In a 20 t hand-pumped jack, this tube holds the pressure under the ram: 69 MPa at the rating and 73 when the overload valve opens. Heights count from the flat floor of the base's pocket, which has an M75 x 1.5 thread from 3 to 20 mm and a 60 x 3 O-ring on the floor to seal the tube. The ram's cup suits a 60 mm bore and goes in from above; its lips travel from 7 to 157 mm. Oil must spill to the reservoir around the tube when 3 mm of stroke remain. A top nut covers the tube from 160 mm, with an M75 x 1.5 thread up to 173 and a shoulder at 176 that must not touch the tube. The jack maker needs 3,000 a year.

The wall is settled by pressure. With a 60 mm bore and 75 mm outside, the hoop stress at the bore is 69.3 x (37.5² + 30²) / (37.5² - 30²) = 316 MPa, and about 354 where a thread cuts the outside to 73.2. Pre-hardened 42CrMo4 yields at 650 MPa or more, and needs no heat treatment after honing.

 Turned, threaded at both ends and honed, the tube is 174 mm long, which leaves 2 mm to the nut's shoulder.

At the foot, a recess 66 mm wide and 2.3 deep squeezes the O-ring by 0.7, while the rim around it seats on the floor. Only 3.6 mm of wall is left there under the thread; a pressure test must prove it. Pressure in the recess lifts the tube with 69.3 x π/4 x (66² - 60²) = 41 kN, which the lower thread holds.

A 1 mm hole at 154 mm spills the oil, just below the nut. A 3 mm long taper at the top leads the cup in.

The part in FreeCAD (millimetres):

```python
"""Cylinder. Heights count from the underside of the jack's base, 30 mm below the floor of its pocket."""

import FreeCAD as App
import Part
from FreeCAD import Vector

STROKE = 150
BORE = 60
CYL_D = 75
CYL_LEAD = (1, 3)
FLOOR_Z = 30
FOOT_RECESS_D, FOOT_RECESS_H = 66, 2.3  # for O-ring 60 x 3; the rim round it seats on the base
SHOULDER_Z = 56
NUT_STOP = SHOULDER_Z + STROKE
CYL_TOP = NUT_STOP - 2  # the top nut stays clear of it, and draws down on the shell's gaskets alone
BYPASS_D = 1
BYPASS_Z = 184

profile = Part.makePolygon([
    Vector(FOOT_RECESS_D / 2, 0, FLOOR_Z),
    Vector(CYL_D / 2 - 1, 0, FLOOR_Z),
    Vector(CYL_D / 2, 0, FLOOR_Z + 1),
    Vector(CYL_D / 2, 0, CYL_TOP - 1),  # M75 x 1.5 at both ends
    Vector(CYL_D / 2 - 1, 0, CYL_TOP),
    Vector(BORE / 2 + CYL_LEAD[0], 0, CYL_TOP),
    Vector(BORE / 2, 0, CYL_TOP - CYL_LEAD[1]),  # lead-in for the cup
    Vector(BORE / 2, 0, FLOOR_Z + FOOT_RECESS_H),
    Vector(FOOT_RECESS_D / 2, 0, FLOOR_Z + FOOT_RECESS_H),
    Vector(FOOT_RECESS_D / 2, 0, FLOOR_Z),
])
tube = Part.Face(profile).revolve(Vector(0, 0, 0), Vector(0, 0, 1), 360)

bypass = Part.makeCylinder(BYPASS_D / 2, CYL_D, Vector(0, 0, BYPASS_Z), Vector(0, 1, 0))

result = tube.cut(bypass)
Part.show(result)
```
